Robot arm, large joint: design its body. 900 a year. Datum: where the output axis crosses the side port's axis, at right angles.

Along the output axis:
- output flange: its 113.6 mm collar ends at −62, and the 105 mm land behind it turns in a 111.7 × 4 glide ring;
- gear unit, 110 across, seats at −23 with twelve M4 on a 102 circle;
- bearing 37 × 7, rear face at −14;
- stator 70 × 18, from −8 to +10;
- end shield with the rear bearing, on four M3, 98 circle, 45° off the port, at +18; its 70 mm pilot enters the stator's bore by 2 mm;
- drive board 107 across, at +39, which fitters must reach.

A cover closes the back. At the port, the next link's 104 mm spigot enters 12 mm from a face at 74. It has ten radial M4 threads 6 mm deep from that face, and a 3.1 mm guide groove midway between two, on the side toward the output. Links are 116 across.

A brake catch puts 267 N m through the body. Keep it light; halls are dusty.

The body is a barrel with a side port, ribs and a cored inside, so it is sand cast in A356, with walls of 4 mm in the barrel and 5 to 8 mm in the port, and milled at its seats. That suits 900 a year without a die.

A 9 mm web across the barrel takes the torque. The gear's twelve screws share 267 N m at 51 mm radius, 436 N each. The wall round the gear is then little more than a cover, and 3 mm will do, thinning to 2.2 at the mouth.

On the web stands a sleeve, 80 mm outside, that holds the stator. Front bearing and stator are bored on one axis, and the stator's bore also centres the end shield with the rear bearing, so the air gap stays even. Four ribs and the two screw posts away from the port tie the sleeve to the wall.

The rear rim slants by 17°. On the port's side it stands at 61 mm, above the port. Opposite, it drops to 25 mm, so the board at 39 is open from the side.

The port's screws enter radially from outside, in a seat 1.2 mm deep that a rubber ring covers against dust.

The model, in CadQuery:

```python
"""Large housing."""

import math
import cadquery as cq


class Large:
    """Base, shoulder and elbow module. Origin where barrel and side port meet; output toward -z, port toward +x."""
    r, wall, waist, blend = 58, 4, 53, 4  # barrel, its wall, the port's root, the blend between them
    port, split = 74, 64  # to the port's face and to the output's face
    rim = 43  # slanted rim on the axis
    spigot, depth, band = 104, 12, 1.2  # coupling and its flat ring
    screw, screws = 4, 10
    gear, web, web_top = 110, -23, -14  # size 25 hat gear on the housing's web
    gear_circle, gear_screws, gear_phase = 102, 12, 0
    glide = 4
    stator, winding = 70, 5
    bearing, bearing_width = 37, 7  # 6805
    sleeve, sleeve_top = 80, 18
    post_circle, posts, post_width, ribs = 98, (45, 135, 225, 315), 10, (105, 165, 195, 255)


RIM_SLANT = 17
COLLAR, RUNNING_GAP, SUNK, LEAD = 2, 0.5, 0.3, 0.5  # a spigot's collar, the gap beside it, screw heads below a round face, lead-in chamfers
SLIP = 0.04
BEARING_FIT = 0.01
PIN_FIT = 0.03
GUIDE_PIN = 3
GUIDE_RISE = 2.5
RIB = 3.5
J = Large
J.mouth = -J.split + COLLAR + RUNNING_GAP
J.stack_z = J.web_top + 1 + J.winding
TAP_DRILL = {3: 2.5, 4: 3.3}
CLEAR = {4: 4.5}
SINK = 2.24  # ISO 10642 head over thread diameter
ABOUT_X = cq.Plane((0, 0, 0), (0, 0, 1), (0, 1, 0))  # half sections that turn about the x axis


def polar(r, angle):
    return (r * math.cos(math.radians(angle)), r * math.sin(math.radians(angle)))


def spaced(count, first=0):
    return [first + 360 * k / count for k in range(count)]


def turn(profile, plane="XZ"):
    """Revolves a half section (radius, z)."""
    return cq.Workplane(plane).polyline(profile).close().revolve(360, (0, 0), (0, 1))


def tapped(circle, angles, z, way, d, depth, thread):
    """Tapped holes on a bolt circle, going up (way 1) or down (way -1) from z."""
    points = [polar(circle / 2, a) for a in angles]
    threads = cq.Workplane("XY", origin=(0, 0, z)).pushPoints(points).circle(d / 2).extrude(way * thread)
    drills = cq.Workplane("XY", origin=(0, 0, z)).pushPoints(points).circle(TAP_DRILL[d] / 2).extrude(way * depth)
    return threads.union(drills)


def housing_skin():
    """Barrel and side port, blended, and longer than the housing at all three ends."""
    flare = (J.r - J.waist) / (J.port - J.depth)
    port = turn([(0, 0), (J.waist, 0), (J.waist + flare * (J.port + 10), J.port + 10), (0, J.port + 10)], ABOUT_X)
    return (
        cq.Workplane("XY")
        .cylinder(4 * J.r, J.r)
        .rotate((0, 0, 0), (0, 0, 1), 180)
        .union(port)
        .edges()
        .filter(lambda e: e.geomType() not in ("LINE", "CIRCLE"))
        .fillet(J.blend)
    )


def motor_sleeve():
    """The motor sleeve with its posts and ribs."""
    base = (0, 0, J.web_top)
    height = J.sleeve_top - J.web_top
    sleeve = cq.Workplane("XY", origin=base).circle(J.sleeve / 2).extrude(height)
    for a in J.posts:
        post = (
            cq.Workplane("XY", origin=base)
            .pushPoints([(J.post_circle / 2 + 1.5 - J.post_width, 0)])
            .slot2D(3 * J.post_width, J.post_width)
            .extrude(height)
        )
        sleeve = sleeve.union(post.rotate((0, 0, 0), (0, 0, 1), a))
    for a in J.ribs:
        rib = cq.Workplane("XY", origin=base).rect(J.r - 1, RIB, centered=(False, True)).extrude(height)
        sleeve = sleeve.union(rib.rotate((0, 0, 0), (0, 0, 1), a))
    return (
        sleeve.edges("|Z")
        .filter(lambda e: abs(math.hypot(e.Center().x, e.Center().y) - J.sleeve / 2) < 0.01 and abs(e.Center().y) > 0.01)
        .fillet(2)
    )


def housing_room():
    """The cored room behind the web and in the port, round the motor sleeve with its posts and ribs."""
    barrel = cq.Workplane("XY", origin=(0, 0, J.web_top)).circle(J.r - J.wall).extrude(2.5 * J.r)
    port = turn([(0, 0), (J.spigot / 2 - 2, 0), (J.spigot / 2 - 2, 2 * J.r), (0, 2 * J.r)], ABOUT_X)
    below = cq.Workplane("XY", origin=(0, 0, J.web_top)).circle(J.r).extrude(-2 * J.r)
    floor_edges = cq.selectors.BoxSelector(
        (-J.r, -J.r, J.web_top - 0.01), (J.r - 0.01, J.r, J.web_top + 0.01), boundingbox=True
    )
    return (
        barrel.rotate((0, 0, 0), (0, 0, 1), 180)
        .union(port)
        .cut(below.rotate((0, 0, 0), (0, 0, 1), 180))
        .cut(motor_sleeve())
        .edges(floor_edges)
        .fillet(2)
    )


def housing_bores():
    """Diameter and end of each step of the bore, from the output to the sleeve's top."""
    return [(J.gear + 1.6, J.mouth + J.glide), (J.gear + 0.6, J.web - 9), (J.gear, J.web), (J.bearing - 3, J.web_top - J.bearing_width),
            (J.bearing - BEARING_FIT, J.web_top), (J.stator - 2, J.stack_z), (J.stator + SLIP, J.sleeve_top)]


# barrel and port, cut to the slanted rim, the output's mouth and the port's face
slope = math.tan(math.radians(RIM_SLANT))
left = -J.r - 10
envelope = (
    cq.Workplane("XZ")
    .polyline([(left, J.mouth), (J.port, J.mouth), (J.port, J.rim + J.port * slope), (left, J.rim + left * slope)])
    .close()
    .extrude(2 * J.r, both=True)
)
casting = housing_skin().intersect(envelope).cut(housing_room())

# stepped bore and its lead-in chamfers
steps, z = [(0, J.mouth)], J.mouth
for d, end in housing_bores():
    steps += [(d / 2, z), (d / 2, end)]
    z = end
casting = casting.cut(turn([*steps, (0, z)]))
for d, z, way in ((J.gear + 1.6, J.mouth, 1), (J.bearing, J.web_top, -1), (J.stator + SLIP, J.sleeve_top, -1)):
    casting = casting.cut(turn([(0, z), (d / 2 + LEAD, z), (d / 2 - LEAD, z + 2 * way * LEAD), (0, z + 2 * way * LEAD)]))

# bore and ring seat of the port
floor, r = J.port - J.depth - RUNNING_GAP, J.spigot / 2
casting = casting.cut(turn([(0, floor), (r, floor), (r, J.port - LEAD), (r + LEAD, J.port), (0, J.port)], ABOUT_X))
seat, outside = J.r - J.band, J.r + 6
casting = casting.cut(
    turn([(seat, J.port - J.depth), (outside, J.port - J.depth), (outside, J.port), (seat, J.port)], ABOUT_X)
)

# threads for the gear and on the posts
web = J.web_top - J.web
casting = casting.cut(tapped(J.gear_circle, spaced(J.gear_screws, J.gear_phase), J.web, 1, J.screw, web + 4, web + 1.5))
casting = casting.cut(tapped(J.post_circle, J.posts, J.sleeve_top, -1, 3, 10.5, 8.5))

# grease hole
a = 180 + J.gear_phase + 180 / J.gear_screws
grease_hole = (
    cq.Workplane("YZ", origin=(J.r, 0, J.mouth + J.glide + 3.5))
    .circle(3 / 2)
    .extrude(-3.5)
    .rotate((0, 0, 0), (0, 0, 1), a)
)
casting = casting.cut(grease_hole)

# radial countersunk holes of the port; they lie under the flat ring
hole_depth = seat - J.spigot / 2 + 0.5
d, sink = CLEAR[J.screw], SINK * J.screw + 2 * SUNK
port_screw = (
    cq.Workplane("XZ", origin=(J.port - J.depth / 2, 0, -seat))
    .polyline([(0, 0), (sink / 2, 0), (d / 2, (sink - d) / 2), (d / 2, hole_depth), (0, hole_depth)])
    .close()
    .revolve(360, (0, 0), (0, 1))
)
for a in spaced(J.screws, 180 / J.screws):
    casting = casting.cut(port_screw.rotate((0, 0, 0), (1, 0, 0), a))

guide_pin_hole = (
    cq.Workplane("XY", origin=(J.port + GUIDE_RISE - J.depth, 0, -seat))
    .circle((GUIDE_PIN - PIN_FIT) / 2)
    .extrude(hole_depth)
)
casting = casting.cut(guide_pin_hole)

result = casting
```
